Twelve spring packs press on this plate with 34.6 kN each, 41.5 when warm, through hard rings 50 mm across, and it hands the force to a plate of 338 × 275 mm below. With the centre of its underside as datum, rods in 26 mm sleeves pass at (±130, 0 and ±65) and (0 and ±77, ±107), 6 mm guide pins rise 18 mm into it at (104, 60) and (−104, −45), and M10 threads wait in the lower plate at (±50, ±30). A press pad of 190 × 140 mm must lie flat on its middle, a hoist lifts the 200 kg product by it, and it takes an M8 earth screw; 100 a year, in damp air.

Stainless steel 316L, 30 mm thick, has the same 338 × 275 outline as the plate beneath and needs no paint in damp air. It is milled on both faces, because springs and press pad need them flat.

The rod holes are 28 mm, so the sleeves enter with 1 mm all round as the press closes. Under each ring that leaves π/4 × (50² − 28²) = 1,350 mm², so the bearing pressure is 31 MPa when warm.

Four M10 screws join it to the lower plate, so the hoist lifts both. Their seats are sunk by 15 mm, which keeps the 10 mm heads below the press pad. M10 threads for lifting eyes lie in the corners at (±148, ±125), outside the springs. The guide pins get blind holes 8 wide and 26 deep, with 8 mm to spare if the stack comes out low.

The part in CadQuery (millimetres):

```python
"""Top plate."""

import cadquery as cq

M8 = (8, 1.25)
M10 = (10, 1.5)
DRILL_PAST = 3  # pitches of core hole under a blind thread
ROD_X, ROD_Y = 130, 107
ROD_PITCH_X, ROD_PITCH_Y = 77, 65
END_RODS = [(side * ROD_X, k * ROD_PITCH_Y) for side in (-1, 1) for k in (-1, 0, 1)]
SIDE_RODS = [(k * ROD_PITCH_X, side * ROD_Y) for side in (-1, 1) for k in (-1, 0, 1)]
RODS = END_RODS + SIDE_RODS
TOP_ROD_HOLE = 28  # the sleeves enter the top plate clear of its edges as the press closes
EARTH_TAP = 18
EARTH_Y = ROD_PITCH_Y / 2
HEAD_EARTH_X = 157
GUIDE_ROOM_D, GUIDE_ROOM = 8, 26  # in the top plate, with 8 to spare for a stack that comes out low
GUIDES = [(104, 60), (-104, -45)]  # uneven, so that a layer fits one way only
HEAD_L, HEAD_W, HEAD_CORNER, HEAD_EDGE = 338, 275, 10, 0.8
TOP_PLATE_T = 30
HEAD_SCREWS = [(sx * 50, sy * 30) for sx in (-1, 1) for sy in (-1, 1)]  # they join both plates, so that the eyes lift the whole head
HEAD_SCREW_SUNK = 15
EYE_X = 148
EYE_Y = 125
EYE_TAP = 20
EYE_CORNERS = [(sx, sy) for sx in (-1, 1) for sy in (-1, 1)]
SIDE_SCREW_HOLE = 11
SUNK_BORE = 18


def tapped_hole(body, points, thread, depth):
    """A blind thread with its core hole, at each point of the top face."""
    d, pitch = thread
    for diameter, deep in (
        (d, depth),
        (round(d - pitch, 1), depth + DRILL_PAST * pitch),
    ):
        body = (
            body.faces(">Z")
            .workplane(origin=(0, 0, 0))
            .pushPoints(points)
            .hole(diameter, deep)
        )
    return body


def head_plate(thickness, rod_hole):
    return (
        cq.Workplane("XY")
        .box(HEAD_L, HEAD_W, thickness, centered=(True, True, False))
        .edges("|Z")
        .chamfer(HEAD_CORNER)
        .faces("|Z")
        .edges()
        .chamfer(HEAD_EDGE)
        .faces(">Z")
        .workplane(origin=(0, 0, 0))
        .pushPoints(RODS)
        .hole(rod_hole)
    )


plate = (
    head_plate(TOP_PLATE_T, TOP_ROD_HOLE)
    .faces(">Z")
    .workplane(origin=(0, 0, 0))
    .pushPoints(HEAD_SCREWS)
    .cboreHole(SIDE_SCREW_HOLE, SUNK_BORE, HEAD_SCREW_SUNK)
)
plate = tapped_hole(plate, [(sx * EYE_X, sy * EYE_Y) for sx, sy in EYE_CORNERS], M10, EYE_TAP)
plate = tapped_hole(plate, [(HEAD_EARTH_X, EARTH_Y)], M8, EARTH_TAP)
plate = plate.cut(
    cq.Workplane("XY").pushPoints(GUIDES).circle(GUIDE_ROOM_D / 2).extrude(GUIDE_ROOM)
)

result = plate
```
